We need the lower housing of a hose-proof rotary servo; it also sheds the motor's heat, about 9 W. Measure from the joint face and the body's centre, z downwards.

- Cover: face 51 x 100, corners R3. M3 screws at (±22.3, ±46.7) reach 6 mm into your part.
- Gear deck: 46.8 x 95.8, corners R12.4, hangs inside, with a 1 mm sealing cord round its top edge. It reaches z 9.8 over the motor and 20.5 beyond y = -13.5. Two of its screws, at (±17.5, -41.8), have their heads down to z 10.
- Motor: Ø32, axis (0, -30.3), z 9.8 to 47.8.
- Driver board: 45 x 52 about (0, 14.5), underside at z 49.6. Its transistors cover 20.2 x 14 about (0, -3.1) and face down at z 50.6, on a 2.5 mm thermal pad to be squeezed to 2.
- Lead: Ø6.5 in a rubber grommet, leaves the +y end at z 25. Its plugs are already on.

Stay within z 65. The mounting torque doesn't pass through this part. 500 a year.

Heat and a tight fit round the motor ask for aluminium, and 500 a year suits milling 6061-T6 from billet. The walls are 2 mm and the floor 1.8.

The motor gets a seat 0.3 mm clear of its can, to be filled with thermal compound. Outside it, eight grooves 2 mm wide at 4 mm pitch run 7 mm deep beside the motor and leave at least 1.9 mm of wall at its seat. Across the two corners there they are 10.5 mm deep, so the cutter must reach that far past its neck. Along the boards' room they fade to 0.8 mm, since the wall there is only 2 mm. The top groove stops below the screw holes. Grooving comes after the orange anodising, so the grooves stay bright.

The room's corners are R12.5, which leads the sealing cord inside the screws. Its rebate is 0.8 deep, a fifth less than the cord.

A boss on the floor, 0.6 high, meets the thermal pad. Because the lead comes with its plugs on, its opening is a slot from the joint face down, 12 mm wide at the mouth and 10 at the foot, so that the grommet wedges.

The part in build123d (millimetres):

```python
"""Case. Here z counts up from the underside and the joint face is at z = 55; only belly_z counts from the joint face, negative downwards."""

from build123d import *

length, width, corner_r = 100, 51, 3
wall = 2
room_l, room_w = length - 2 * wall, width - 2 * wall
lead_in = 0.3
m3_core = 2.5
case_h, foot_chamfer = 55, 2
groove_count, groove_w, groove_pitch, groove_z = 8, 2, 4, 13
core_w, core_r, end_groove_depth = 37, 13, 1.5  # the grooves' root round the motor
side_groove_depth, core_flare_y, core_flare_r = 0.8, (-15, -27), (11, 21)
floor_t, room_r, ledge_z = 1.8, 12.5, 44.8
throat_y, throat_r, motor_gap = (-14.5, -26.5), 9, 0.3
rebate_w = 1.2
rebate_h = 0.8
entry_z, slot_foot_w, slot_mouth_w, slot_r = 30, 10, 12, 4.5  # the lead's slot, open to the joint face
corner_screw_x = 22.3
corner_screw_y = 46.7
corner_thread, corner_drill = 7, 10
belly_z = -13
motor_d = 32
board_t = 1.6
driver_post_l = 35
transistor_size = (5.15, 6.15, 1)
transistor_rows = (-7, 0.8)
pad_size, pad_r, pad_t, pad_squeeze = (20.6, 15), 2, 2.5, 0.5


def corners(span_x, span_y, y=0):
    return [(sx * span_x / 2, y + sy * span_y / 2) for sx, sy in ((-1, -1), (1, -1), (1, 1), (-1, 1))]


motor_at = (0, -30.3)
corner_screws = corners(2 * corner_screw_x, 2 * corner_screw_y)
driver_z = case_h + belly_z - driver_post_l - board_t
pad_y, pad_z = sum(transistor_rows) / 2, driver_z - transistor_size[2] - pad_t + pad_squeeze


def rounded(points):
    """A face from its corners (x, y, radius), counter-clockwise."""
    with BuildSketch() as s:
        Polygon(*(p[:2] for p in points), align=None)
        for x, y, r in points:
            if r:
                fillet(s.vertices().sort_by_distance((x, y, 0))[0], r)
    return s.sketch


def both_sides(right):
    """The right-hand corners, going toward +y, followed by their mirror images."""
    return [*right, *((-x, y, r) for x, y, r in reversed(right))]


def body_outline(extra=0):
    with BuildSketch() as s:
        RectangleRounded(width, length + 2 * extra, corner_r)
    return s.sketch


def room_outline(grow=0):
    with BuildSketch() as s:
        RectangleRounded(room_w + 2 * grow, room_l + 2 * grow, room_r + grow)
    return s.sketch


def turned(points):
    """A half section from (diameter, z) points, to be revolved about Z; a third number rounds that corner."""
    section = rounded([(d / 2, z, sum(r)) for d, z, *r in points])
    with BuildSketch(Plane.XZ) as s:
        add(section)
    return s.sketch


def blind_hole(d, full, core, depth, way):
    """A tapped or reamed hole: its full diameter, then the core drill and its point."""
    with BuildPart() as p:
        revolve(turned([(0, 0), (d + 2 * lead_in, 0), (d, way * lead_in), (d, way * full), (core, way * full), (core, way * depth),
                        (0, way * (depth + 0.18 * core))]), Axis.Z)
    return p.part


def well_outline():
    """The room for the boards, which narrows into a close seat round the motor."""
    r = motor_d / 2 + motor_gap
    room = rounded(both_sides([(r, motor_at[1], 0), (r, throat_y[1], throat_r), (room_w / 2, throat_y[0], throat_r), (room_w / 2, room_l / 2, room_r)]))
    with BuildSketch() as s:
        add(room)
        with Locations(motor_at):
            Circle(r)
    return s.sketch


def core_outline():
    """What the cooling grooves leave: they are deep beside the motor and run out at the far end."""
    side = width / 2 - side_groove_depth
    return rounded(both_sides([(core_w / 2, end_groove_depth - length / 2, core_r), (core_w / 2, core_flare_y[1], core_flare_r[1]),
                               (side, core_flare_y[0], core_flare_r[0]), (side, length / 2 + corner_r, 0)]))


def pad_outline():
    with BuildSketch() as s:
        with Locations((0, pad_y)):
            RectangleRounded(*pad_size, pad_r)
    return s.sketch


def slot_outline(grow=0, top=case_h - entry_z):
    """The lead's slot about the lead's axis; it widens toward its mouth, so that the grommet wedges in."""
    depth = slot_foot_w / 2
    at_top = depth + (slot_mouth_w - slot_foot_w) / 2 * (top + depth) / (case_h - entry_z + depth)
    return rounded(both_sides([(depth + grow, -depth - grow, slot_r + grow), (at_top + grow, top, 0)]))


groove_levels = [groove_z + k * groove_pitch for k in range(groove_count)]

with BuildPart() as p:
    extrude(body_outline(), case_h)
    chamfer(p.faces().sort_by(Axis.Z)[0].edges(), foot_chamfer)
    with BuildSketch(*(Plane.XY.offset(z) for z in groove_levels)):
        Rectangle(width + 2, length + 2)
        add(core_outline(), mode=Mode.SUBTRACT)
    extrude(amount=groove_w, mode=Mode.SUBTRACT)
    for outline, z in ((room_outline(rebate_w), case_h - rebate_h), (room_outline(), ledge_z), (well_outline(), floor_t)):
        with BuildSketch(Plane.XY.offset(z)):
            add(outline)
        extrude(amount=case_h - z, mode=Mode.SUBTRACT)
    with BuildSketch(Plane.XY.offset(floor_t)):  # takes the transistors' heat
        add(pad_outline())
    extrude(amount=pad_z - floor_t)
    with Locations(*((x, y, case_h) for x, y in corner_screws)):
        add(blind_hole(3, corner_thread, m3_core, corner_drill, -1), mode=Mode.SUBTRACT)
    with BuildSketch(Plane.XZ.offset(-length / 2)):
        with Locations((0, entry_z)):
            add(slot_outline())
    extrude(amount=wall, mode=Mode.SUBTRACT)

result = p.part
```
